Rear half of a tilting camera head on a toy quadcopter; 200,000 a year. Datum: tilt axis; x left, y rearward, z up, head level.

- Front half: joins at y 0. Half outline (x, z): (8.6, −13), (12.8, −4), (13, 8.6), (9.8, 13), corner radii 2.5, 6, 1.5, 1. It takes 1.4 x 5 screws from behind at (±6.6, −7.6).
- Bearing: Ø6.2 through the left cheek's 1 mm wall, x 14 to 15; the cheek is hollow behind it. Both halves form the journal; four thin cables pass through it.
- Servo: x −9.5 to 6.5, z −3.2 to 10.3, back at y 3.1; hold it from behind. Its Ø3 output leaves to the right on the axis.
- Bay: cheeks at x ±14, rear wall at y 13.8. The lower shell's rim there is 1 thick, top at z 0; above it a slot 7.6 wide is open.
- The head tilts 90° face down and must stop at level, also when 5 N strikes the face 11.4 above the axis.

The head turns within 13.8 mm of a wall, so its back is a cylinder of 12.95 mm radius about the tilt axis. Eight low ribs on it reach 13.3 mm and still clear. It is an ABS moulding with 1 mm walls, drawn rearward from the joint.

Half of the Ø6 journal is moulded on the left, with a 4 mm bore for the cables. On the right a half collar surrounds the servo's output and ends 0.15 mm from the cheek. Two ribs inside reach to y 3.1 and hold the servo's back. The screw heads sit deep in bosses, 1.1 mm behind the joint, which leaves 3.9 mm of thread in the front half.

The stop is a heel, 6 mm wide and 2.2 mm high, that reaches to y 15 and lies on the lower shell's rim at level. When the face tilts down, the heel rises through the slot. The 5 N knock puts 5 x 11.4/14.5 = 3.9 N on it, only about 1.3 MPa at its root.

The part in CadQuery (millimetres):

```python
"""Camera back."""

import math
import cadquery as cq

WALL = 1.0
DRAFT = 0.75
SMALL_CLEAR = 1.6
CHEEK_IN = 14.0
HEAD_R, HEAD_X = 13.0, 13.0
HEAD = [(8.6, -HEAD_R, 2.5), (12.8, -4.0, 6.0), (HEAD_X, 8.6, 1.5), (9.8, HEAD_R, 1.0)]
HEAD_RIBS, HEAD_RIB_PITCH = 8, 2.1
TRUNNION_D = 6.0
HEAD_SCREW = (6.6, -7.6)
HEAD_SCREW_SEAT = 1.1
HEEL_X, HEEL_END, HEEL_H = 3.0, 15.0, 2.2               # the heel that lies on the lower shell when the head is level, and takes a knock on the face
SERVO = (16.0, 6.2, 13.5)
SERVO_X = -1.5
OUTPUT_D = 3.0


def shifted(points, inset):
    """The corners of an anticlockwise outline, moved inward."""
    corners, moved = [cq.Vector(*p[:2]) for p in points], []
    for k, here in enumerate(corners):
        before, after = here - corners[k - 1], corners[(k + 1) % len(corners)] - here
        a, b = (cq.Vector(-way.y, way.x).normalized() for way in (before, after))
        corner = here + (a + b) * (inset / (1 + a.dot(b)))
        moved.append((corner.x, corner.y))
    return moved


def outline(points, inset=0.0):
    """A face within anticlockwise corners (x, y, radius)."""
    corners = shifted(points, inset)
    sketch = cq.Sketch().polygon([*corners, corners[0]])
    for (x, y), point in zip(corners, points):
        corner = cq.selectors.NearestToPointSelector((x, y, 0))
        sketch = sketch.reset().vertices(corner).fillet(max(point[2] - inset, 0.3))
    return sketch.reset()


def whole(half):
    """An outline from its +x half."""
    return [*half, *((-p[0], *p[1:]) for p in reversed(half))]


def backward(y):
    """A workplane at y that faces +y, with z up."""
    return cq.Workplane(cq.Plane(origin=(0, y, 0), xDir=(-1, 0, 0), normal=(0, 1, 0)))


def head_back(inset):
    start = -0.1 if inset else 0.0
    barrel = cq.Workplane("YZ", origin=(-20, 0, 0)).circle(HEAD_R - 0.05 - inset).extrude(40)
    return (
        backward(start)
        .placeSketch(outline(whole(HEAD), inset))
        .extrude(HEAD_R + 1 - start, taper=1.5)
        .intersect(barrel)
    )


def screw_pegs(d, y0, y1, draft=DRAFT):
    """Round bosses or holes of diameter d at y0, on both head screws; the draft narrows them toward y1."""
    x, z = HEAD_SCREW
    return (
        cq.Workplane("XZ", origin=(0, y0, 0))
        .pushPoints([(x, z), (-x, z)])
        .circle(d / 2)
        .extrude(y0 - y1, taper=draft)
    )


def rib_places():
    return [(k - (HEAD_RIBS - 1) / 2) * HEAD_RIB_PITCH for k in range(HEAD_RIBS)]


def half_trunnion(d, x0, x1):
    """The +y half of a round trunnion from x0 to x1."""
    r = d / 2
    return (
        cq.Workplane("YZ", origin=(x0, 0, 0))
        .moveTo(0, -r)
        .threePointArc((r, 0), (0, r))
        .close()
        .extrude(x1 - x0)
    )


def head_rib(x):
    """An eighth of a disc, from the top of the head to halfway down its back."""
    r = HEAD_R + 0.3
    half, full = math.radians(22.5), math.radians(45)
    return (
        cq.Workplane("YZ", origin=(x - 0.55, 0, 0))
        .moveTo(0, 0)
        .lineTo(r * math.sin(full), r * math.cos(full))
        .threePointArc((r * math.sin(half), r * math.cos(half)), (0, r))
        .close()
        .extrude(1.1)
    )


servo_ribs = (
    cq.Workplane("XZ", origin=(0, 14, 0))
    .pushPoints([(SERVO_X - 5.5, 5.25), (SERVO_X + 5.5, 5.25)])
    .rect(1.5, 6.5)
    .extrude(14 - SERVO[1] / 2, taper=0.6)
)
inside = head_back(WALL).cut(screw_pegs(5.3, 14, -1)).cut(servo_ribs)

heel = (
    backward(HEAD_R - 0.6)
    .center(0, HEEL_H / 2)
    .rect(2 * HEEL_X, HEEL_H)
    .extrude(HEEL_END - HEAD_R + 0.6, taper=0.5)
)

# the hollow trunnion on one side and the collar on the other
rear = (
    head_back(0)
    .union(half_trunnion(TRUNNION_D, 11.9, 15.7))
    .union(half_trunnion(5.6, -CHEEK_IN + 0.15, -11.9))
    .union(heel)
)
for x in rib_places():
    rear = rear.union(head_rib(x))

rear = (
    rear.cut(inside)
    .cut(cq.Workplane("YZ", origin=(9, 0, 0)).circle((TRUNNION_D - 2) / 2).extrude(8))
    .cut(cq.Workplane("YZ", origin=(-17, 0, 0)).circle((OUTPUT_D + 0.3) / 2).extrude(7))
    .cut(screw_pegs(3.3, 14, HEAD_SCREW_SEAT))
    .cut(screw_pegs(SMALL_CLEAR, 2, -1, 0))
)

result = rear
```
